In a robot joint's power-off brake, this moving plate is pushed by springs against a lined disc and pulled off it by a coil. Measure from the axis and from the magnet's pole face.

- Magnet: inner pole Ø33.5 to Ø43, outer pole Ø55 to Ø70. Travel is 0.2 mm.
- Springs: six, Ø3.5, on Ø61, every 60° from 0°; 97 N together with the plate on the lining, 108 N with it against the magnet.
- Lining: Ø40 to Ø56, on the side away from the magnet; it needs full contact.
- Guides: four fixed Ø4.5 posts on Ø62, at 75° and every 90° on. They stop the plate from turning under 0.8 Nm.
- A Ø32 hub spins in the middle.
- Motor leads pass at 30° in their plug's holder, which is 14.4 mm wide from radius 30.2 outward. One more lead, Ø1, runs beside it, 33 mm out along the 30° line and 8.4 mm to one side.
- Neighbouring parts limit the outside to Ø69.

The air is dry and may reach 60 °C or more. The shop needs 600 a year.

The plate closes the magnet's circuit, so it is mild steel. Holding off 108 N takes about 0.31 mWb. At the coil's inner edge a 2 mm plate offers π × 43 × 2 = 270 mm², which gives 1.1 T and stays clear of saturation.

A flat outline suits laser cutting. Both faces are then ground, because a slight bow would use up much of a 0.2 mm gap, and nickel plated 5 µm thick against rust.

The plate is Ø67 with a Ø34 bore, 1 mm clear of the hub. Closed holes for the posts would leave only about 0.1 mm at the rim, so they are open slots, 4.75 mm wide. Slots and the 20 mm lead notch all end outside radius 28, which keeps the lining's track whole. The posts carry 0.8 / 0.031 = 26 N between them.

CAD program (FreeCAD, mm):

```python
"""Armature. Slides on the four posts, which take the brake's torque.

z = 0 is the face toward the lining. With the brake closed, the magnet's pole face lies at z = 2.2.
"""

import FreeCAD as App
import Part
from FreeCAD import Vector

ARMATURE_D = 67
ARMATURE_BORE = 34
ARMATURE_T = 2
POST_D = 4.5
LASER_PLAY = 0.25
CUTTER_R = 3.5
LEAD_ANGLE = 30
LEAD_WAY_W = 20
LEAD_WAY_R = 29.5

LOBE_ANGLE = 75
POST_BCD = 62

ORIGIN = Vector(0, 0, 0)
Z_AXIS = Vector(0, 0, 1)


def lead_way(width=LEAD_WAY_W):
    """The notch by which the motor's leads pass the brake."""
    box = Part.makeBox(width, width, ARMATURE_T, Vector(LEAD_WAY_R, -width / 2, 0))
    upright = [e for e in box.Edges if e.BoundBox.ZLength > ARMATURE_T / 2]
    return box.makeFillet(CUTTER_R, upright).rotated(ORIGIN, Z_AXIS, LEAD_ANGLE)


def post_slot(angle):
    """The slot for a post, open at the rim."""
    r = (POST_D + LASER_PLAY) / 2
    inner = POST_BCD / 2
    outer = inner + 2 * POST_D
    a, b = Vector(outer, -r, 0), Vector(inner, -r, 0)
    c, d = Vector(inner, r, 0), Vector(outer, r, 0)
    wire = Part.Wire([
        Part.LineSegment(a, b).toShape(),
        Part.Arc(b, Vector(inner - r, 0, 0), c).toShape(),
        Part.LineSegment(c, d).toShape(),
        Part.LineSegment(d, a).toShape(),
    ])
    slot = Part.Face(wire).extrude(Vector(0, 0, ARMATURE_T))
    return slot.rotated(ORIGIN, Z_AXIS, angle)


# The disc is turned so that its seam falls in the lead way
disc = Part.makeCylinder(ARMATURE_D / 2, ARMATURE_T).rotated(ORIGIN, Z_AXIS, LEAD_ANGLE)
armature = disc.cut(Part.makeCylinder(ARMATURE_BORE / 2, ARMATURE_T))
armature = armature.cut(lead_way())
for i in range(4):
    armature = armature.cut(post_slot(LOBE_ANGLE + 90 * i))

result = armature.removeSplitter()
Part.show(result)
```
